This part carries a gripper's finger guides and belt drive. X follows the fingers, Z rises from the arm flange; millimetres.

- Deck below: X −74.5 to 69.5, Y ±24, top at Z 74. Dowels of 3 at (−67, 17.5) and (13, −20.5); M3 screws rise at (−38.5, ±17.5) and (21, ±19.5).
- Two rails, 10 wide, X −52 to 50, on Z 90.6 at Y ±10.5; M3 at X ±12.5, ±37.5.
- Drive shaft at X 52.5: bearing 17 × 6 from Z 110.8; pulley from Z 98.
- Gears at Z 75 to 81: 62 across at X 52.5 (hub 18, to Z 89), 32 at X 7.5.
- Idler at X −52.5, Z 82 to 117, with 3 of tensioning travel. Its two bearing holders are 23 across, with ears to Y ±18.7; their M2.5 tension screws lie at Y ±15, Z 86 and 113.
- Shell: M3 at Z 101, Y ±15 (−X end) and ±13 (+X end). Driver board: face Y 35.5, M3 at X −70 and 24, Z 96.
- Belt pull 91 N at Z 106.8. Motor below, about 77 °C.
- Three a year.

The belt's pull tries to draw the two shafts together, so stiffness comes first. PLA is stiffer than ABS and prints in one piece at three a year. I print it upright, so that the rail bed is a top face.

A ridge 11 mm wide and 1.6 mm high runs between the rails, and both lie against it, which sets them parallel. The upper bearing lies close to the belt and takes most of its 91 N. It sits in a boss 26 mm across, reamed 0.04 mm under the bearing in one jig with the dowel holes.

The end wall beside the idler is 12.5 mm thick where it takes the four tension screws in counterbores. A nest holds the drive pulley until its shaft comes up through it. Nuts drop into hexagonal traps from the bed, and the rails' screws go into inserts.

The weak spot is heat: round the small gear's pocket the PLA may pass 50 °C, so the first one gets a thermocouple there.

The model, in CadQuery:

```python
"""Upper frame."""

import math

import cadquery as cq

SIDES = (-1, 1)
CLEAR = {2: 2.4, 2.5: 2.9, 3: 3.4}  # clearance holes
BORE = {2.5: 5.2, 3: 6.2}  # counterbores
NUT = {2.5: (5, 2), 3: (5.5, 2.4)}  # across flats, height
INSERT_HOLE_L = 5.5
LONG_INSERT_HOLE_L = 7.2
LEAD_IN = 0.4
PRESS = 0.04  # interference of the reamed bearing seat
SLIP = 0.02  # play of reamed dowel holes
FRAME_Z = 74
NOTCH_Z = 82
BED_Z = 90.6
TOP_Z = 117
FRAME_X, FRAME_Y = (-74.5, 69.5), 24
WINDOW_X = (-52.5, 50.5)
NOTCH_X = 25
BOSS_R, BOSS_Z = 13, 111
PULLEY_ROOM_X, PULLEY_ROOM_Y = 64, 17
NEST_Y, NEST_H, NEST_PLAY = 12, 1.6, 0.4  # the drive pulley lies in a nest until its shaft lifts it clear
STACK_BOLTS = [(-38.5, s * 17.5) for s in SIDES]
DECK_BOLTS = [(21, s * 19.5) for s in SIDES]
TRAP_Z = 83.4
FRAME_DOWELS = [(-67, 17.5), (13, -20.5)]
DOWEL_D = 3
DOWEL_HOLE_L = 6.5
MODULE = 1
PINION_TEETH = 30
WHEEL_TEETH = 60
GEAR_HUB_D = 18
DRIVE_X, IDLER_X = 52.5, -52.5
MOTOR_X = DRIVE_X - MODULE * (PINION_TEETH + WHEEL_TEETH) / 2
HUB_D = 32
WHEEL_SEAT_D = 8
BEARING_D = 17
BEARING_W = 6
BEARING_Z = 110.8  # underside of both upper bearings
LOW_IDLER_Z = 82.2
PULLEY_Z = 98
PULLEY_HUB_D = 13
HOLDER_R = 11.5
EAR_X = (-3, 2)
EAR_H = 7.6
TENSION_Y, TENSION_DEPTH, TENSION_SEAT_X, TENSION_TRAVEL = 15, 3.8, -70.5, 3
LUG_WINDOW_Y, LUG_WINDOW_H, END_WALL_X, POCKET_X, POCKET_Y = 9, 9, -68.5, -62, 19
EAR_LEDGE_X, EAR_LEDGE_Y = -53.4, 13  # the upper holder's ears lie on ledges
TENSION_SCREWS = [(s * TENSION_Y, z) for z in (BEARING_Z + BEARING_W - TENSION_DEPTH, LOW_IDLER_Z + TENSION_DEPTH) for s in SIDES]
RAIL_Y = 10.5
RAIL_W = 10
RAIL_PITCH = 25
RAIL_HOLES = [(k - 1.5) * RAIL_PITCH for k in range(4)]
SHELL_SCREW_Z = 101
END_SCREW_Y = 15
NOSE_SCREW_Y = 13
DRIVER_Y = 35.5
DRIVER_HOLES = [(-70, 96), (24, 96), (-70, 31), (24, 31)]
POST_W = 8
UP, DOWN = (0, 0, 1), (0, 0, -1)


def both(v):
    return (-v, v)


def block(xs, ys, zs):
    size = [abs(b - a) for a, b in (xs, ys, zs)]
    return cq.Workplane("XY", origin=(min(xs), min(ys), min(zs))).box(*size, centered=False)


def rod(d, start, way, length):
    return cq.Workplane(cq.Plane(origin=start, normal=way)).circle(d / 2).extrude(length)


def lead_in(d, start, way, size=LEAD_IN):
    cone = cq.Solid.makeCone(d / 2 + size, d / 2, size, cq.Vector(*start), cq.Vector(*way))
    return cq.Workplane(obj=cone)


def insert_hole(m, start, way, length=INSERT_HOLE_L):
    return rod(m + 1, start, way, length)


left, right = FRAME_X
wheel_room = MODULE * (WHEEL_TEETH + 5)
frame = (
    block(FRAME_X, both(FRAME_Y), (FRAME_Z, TOP_Z))
    .cut(block(WINDOW_X, both(FRAME_Y), (BED_Z, TOP_Z)))
    .cut(block((WINDOW_X[1], PULLEY_ROOM_X), both(PULLEY_ROOM_Y), (BED_Z, BOSS_Z)))
    .union(rod(2 * BOSS_R, (DRIVE_X, 0, BOSS_Z), UP, TOP_Z - BOSS_Z))
    .cut(rod(BEARING_D - PRESS, (DRIVE_X, 0, BOSS_Z), UP, TOP_Z))  # the floating bearing: the shaft keeps it, and the lower bearing the shaft
    .cut(lead_in(BEARING_D, (DRIVE_X, 0, TOP_Z), DOWN))
    .union(block(both(RAIL_HOLES[-1]), both(RAIL_Y - RAIL_W / 2), (BED_Z, BED_Z + 1.6)))  # both rails lie against this ridge
)

# rooms for the gears
frame = (
    frame.cut(block((NOTCH_X, right), both(FRAME_Y), (FRAME_Z, NOTCH_Z)))
    .cut(rod(wheel_room, (DRIVE_X, 0, NOTCH_Z), DOWN, NOTCH_Z))
    .cut(rod(HUB_D + 3, (MOTOR_X, 0, NOTCH_Z), DOWN, NOTCH_Z))
    .cut(rod(GEAR_HUB_D + 2, (DRIVE_X, 0, NOTCH_Z), UP, BED_Z - NOTCH_Z))
)

# nest for the drive pulley, open toward the rails
floor = PULLEY_Z - NEST_PLAY
frame = (
    frame.union(block((WINDOW_X[1], PULLEY_ROOM_X), both(NEST_Y), (BED_Z, floor)))
    .union(block((DRIVE_X, PULLEY_ROOM_X), both(NEST_Y), (floor, floor + NEST_H)))
    .cut(rod(PULLEY_HUB_D + 2 * NEST_PLAY, (DRIVE_X, 0, floor), UP, NEST_H))
    .cut(rod(WHEEL_SEAT_D + 1, (DRIVE_X, 0, BED_Z), UP, floor - BED_Z))
)

# tensioner pocket
ear_end = IDLER_X + EAR_X[1] + TENSION_TRAVEL + 0.5
half = [(END_WALL_X, LUG_WINDOW_Y), (POCKET_X - 3, LUG_WINDOW_Y), (POCKET_X, LUG_WINDOW_Y + 3), (POCKET_X, POCKET_Y), (ear_end, POCKET_Y)]
pocket = (
    cq.Workplane("XY", origin=(0, 0, LOW_IDLER_Z))
    .polyline([(x, -y) for x, y in half] + half[::-1])
    .close()
    .extrude(TOP_Z)
    .union(rod(2 * (HOLDER_R + 0.3), (IDLER_X + TENSION_TRAVEL, 0, LOW_IDLER_Z), UP, TOP_Z))
)
frame = frame.cut(pocket)
top = BEARING_Z + BEARING_W - EAR_H
for s in SIDES:
    ledge = (
        cq.Workplane("XZ", origin=(0, s * (EAR_LEDGE_Y + POCKET_Y) / 2, 0))
        .polyline([(POCKET_X, top), (POCKET_X, top - 1 - EAR_LEDGE_X + POCKET_X), (EAR_LEDGE_X, top - 1), (EAR_LEDGE_X, top)])
        .close()
        .extrude((POCKET_Y - EAR_LEDGE_Y) / 2, both=True)
    )
    frame = frame.union(ledge)
frame = (
    frame.cut(rod(BEARING_D - 3, (IDLER_X, 0, LOW_IDLER_Z), DOWN, 1.2))
    .cut(block((left, END_WALL_X), both(LUG_WINDOW_Y), (TOP_Z - LUG_WINDOW_H, TOP_Z)))
    .cut(block((left, END_WALL_X), both(LUG_WINDOW_Y), (LOW_IDLER_Z, LOW_IDLER_Z + LUG_WINDOW_H)))
)
for y, z in TENSION_SCREWS:
    frame = frame.cut(rod(CLEAR[2.5], (left, y, z), (1, 0, 0), POCKET_X - left))
    frame = frame.cut(rod(BORE[2.5], (left, y, z), (1, 0, 0), TENSION_SEAT_X - left))

# rail, shell and stack screws
for s in SIDES:
    for x in RAIL_HOLES:
        frame = frame.cut(insert_hole(3, (x, s * RAIL_Y, BED_Z), DOWN, LONG_INSERT_HOLE_L))
    frame = frame.cut(insert_hole(3, (left, s * END_SCREW_Y, SHELL_SCREW_Z), (1, 0, 0), 7))
    frame = frame.cut(insert_hole(3, (right, s * NOSE_SCREW_Y, SHELL_SCREW_Z), (-1, 0, 0)))
for x, y in STACK_BOLTS + DECK_BOLTS:
    frame = frame.cut(rod(CLEAR[3], (x, y, FRAME_Z), UP, BED_Z - FRAME_Z))
for x, y in FRAME_DOWELS:
    frame = frame.cut(rod(DOWEL_D + SLIP, (x, y, FRAME_Z), UP, DOWEL_HOLE_L))
    frame = frame.cut(lead_in(DOWEL_D + SLIP, (x, y, FRAME_Z), UP))
nut_traps = (
    cq.Workplane("XY", origin=(0, 0, TRAP_Z))
    .pushPoints(STACK_BOLTS + DECK_BOLTS)
    .polygon(6, (NUT[3][0] + 0.2) / math.cos(math.pi / 6))
    .extrude(BED_Z - TRAP_Z)
)
frame = frame.cut(nut_traps)

# posts for the driver
for x, z in DRIVER_HOLES[:2]:
    top, foot = z + POST_W / 2, z - POST_W / 2
    post = (
        cq.Workplane("YZ", origin=(x, 0, 0))
        .polyline([(FRAME_Y - 1.5, top), (FRAME_Y - 1.5, NOTCH_Z), (FRAME_Y, NOTCH_Z), (DRIVER_Y - 2.5, foot), (DRIVER_Y, foot), (DRIVER_Y, top)])
        .close()
        .extrude(POST_W / 2, both=True)
    )
    frame = frame.union(post).cut(insert_hole(3, (x, DRIVER_Y, z), (0, -1, 0)))

result = frame
```
